Rain can stand on the flat roof of a delivery robot, and this piece keeps it from running through the rear hatch onto the electronics if the lid's foam gasket leaks. The hatch is an opening of 220 x 380 mm with 17 mm corners in a 2 mm aluminium roof plate; above the plate's underside, the lid's inner face is at 20 mm, and the lid's screw posts, 7 mm thick, stand 125 mm from the hatch's middle along its short way and 220 mm along its long way. Hands and cables pass through the hatch at service, so as much of it as possible should stay open, and 100 are needed a year.

A second seal would age like the first; a wall that water has to climb doesn't. So the hatch gets an upright collar, welded in all round, in the roof's own 5052 aluminium.

It is a strip of 1.5 mm sheet, rolled at four corners and butt welded into a ring. At 14 mm high, and flush with the plate's underside, it stands 12 mm above the roof and still leaves 6 mm under the lid. A taller collar would gain little, since water runs off the open roof long before that.

The outside measures 219.6 x 379.6 mm with 16.8 mm corners. That leaves 0.2 mm all round, so it drops into the hatch and the weld still bridges the gap. The thin wall keeps 216.6 x 376.6 mm open for hands. The screw posts stay more than 11 mm outside it.

Left as cut, the rims of so thin a sheet would be sharp enough to cut hands and chafe cables at service. So before the collar is welded in, the upper rim is broken by 0.3 mm, inside and outside all round, which leaves a flat 0.9 mm wide. The lower rim is broken likewise on its inside; its outside lies against the plate.

CAD program (FreeCAD, mm):

```python
"""Rear coaming."""

import FreeCAD as App
import Part
from FreeCAD import Vector

THIN = 1.5
EDGE_BREAK = 0.3  # on the cut edges that a hand reaches
LIDS = {"front": (337.5, 395, 480), "rear": (855, 290, 480)}  # middle, length, width
HATCH_LAP = (35, 50)
HATCH_R, COAMING_H = 17, 14


def hatch_size(lid):
    return [size - 2 * lap for size, lap in zip(LIDS[lid][1:], HATCH_LAP)]


def rounded_block(length, width, height, radius):
    block = Part.makeBox(length, width, height, Vector(-length / 2, -width / 2, 0))
    corners = [e for e in block.Edges if abs(e.CenterOfMass.z - height / 2) < 0.01]
    return block.makeFillet(radius, corners)


lid = "rear"

length, width = [size - 0.4 for size in hatch_size(lid)]
radius = HATCH_R - 0.2
outside = rounded_block(length, width, COAMING_H, radius)
inside = rounded_block(length - 2 * THIN, width - 2 * THIN, COAMING_H, radius - THIN)
part = outside.cut(inside).Solids[0]

lower = min(part.Faces, key=lambda f: f.CenterOfMass.z)
upper = max(part.Faces, key=lambda f: f.CenterOfMass.z)
inner_wire = min(lower.Wires, key=lambda w: w.Length)
part = part.makeChamfer(EDGE_BREAK, upper.Edges + inner_wire.Edges)  # the lower rim's outside lies against the plate

result = part
Part.show(result)
```
